When control of the robot's shoulder is lost, a rubber buffer on the swinging arm runs into this stop. There is one at each end of the travel, so we need 400 a year, and one design should serve both ends.

The stop sits in a reamed 22 mm bore, 41 deep, in an iron boss. From the mouth of that bore, the buffer's centre is 38 out. The buffer is 30 across, and its face arrives square, touching 12 from the bore's axis. An M6 set screw enters the boss 8 below the mouth, at right angles to the buffer's push. It comes from the left on one boss and from the right on the other.

The drive can push with 1,500 N m at a lever of 86 mm, or 17 kN. The stop should give way above that, before the casting does. A full-speed overrun brings about 245 J, shared with the buffer. A bent stop will be replaced.

This piece is meant to bend, so I leave the steel soft: C45, turned and blackened, not hardened.

The shank is 21.96 across and goes 40 into the bore. The buffer pushes 38 above the mouth. With a flow stress of about 470 MPa, the shank bends at 470 × 21.96³ / 6 / 38 ≈ 22 kN. That is above the drive's 17 kN, and still to be tested. Between mouth and head, 22 mm of shank stands free to bend.

The head is 39 across and 31 long. A flat milled 12 from the axis gives a face about 31 wide, enough for the 30 mm buffer. Two shallow flats on the shank, on opposite sides, take the set screw. It keeps the face square to the buffer, and because there are two flats, the same bolt fits either boss.

The part in FreeCAD (millimetres):

```python
"""Stop bolt. A screw on one of the two flats of its shank keeps its face square to the buffer.

The mouth of the bore is at z = 96; z points out of the bore, and x at the buffer."""

import math
import FreeCAD as App
import Part
from FreeCAD import Vector

PLAY = 0.04
LEAD = 0.5
BOLT_D, BOLT_IN, BOLT_HEAD, BOLT_Y, BOLT_FACE, BOLT_FLAT = 22, 40, 39, (118, 149), 12, (1, 10)
BOLT_BOSS_Y = 96
BOLT_SCREW_Y = 88


def chamfered(profile):
    """Corners (r, z) of a half section; a third number chamfers that corner."""
    out = []
    for before, here, after in zip(profile[-1:] + profile, profile, profile[1:] + profile[:1]):
        if len(here) == 2:
            out.append(here)
            continue
        for other in (before, after):
            share = here[2] / math.dist(here[:2], other[:2])
            out.append((here[0] + (other[0] - here[0]) * share, here[1] + (other[1] - here[1]) * share))
    return out


def half_section(profile):
    """The face to revolve about z."""
    points = [Vector(r, 0, z) for r, z in chamfered(profile)]
    return Part.Face(Part.makePolygon(points + points[:1]))


BOLT_END = BOLT_BOSS_Y - BOLT_IN
STOP_BOLT = [(0, BOLT_END), ((BOLT_D - PLAY) / 2, BOLT_END, 1), ((BOLT_D - PLAY) / 2, BOLT_Y[0], 2), (BOLT_HEAD / 2, BOLT_Y[0], LEAD), (BOLT_HEAD / 2, BOLT_Y[1], 1), (0, BOLT_Y[1])]

bolt = half_section(STOP_BOLT).revolve(Vector(0, 0, 0), Vector(0, 0, 1), 360)
bolt = bolt.cut(Part.makeBox(BOLT_HEAD, BOLT_HEAD, BOLT_HEAD, Vector(BOLT_FACE, -BOLT_HEAD / 2, BOLT_Y[0] - 2)))
for side in (-1, 1):
    corner = Vector(-BOLT_D / 2, side * (BOLT_D - BOLT_FLAT[0]) - BOLT_D / 2, BOLT_SCREW_Y - 1 - BOLT_FLAT[1] / 2)
    bolt = bolt.cut(Part.makeBox(BOLT_D, BOLT_D, BOLT_FLAT[1], corner))

result = bolt
Part.show(result)
```
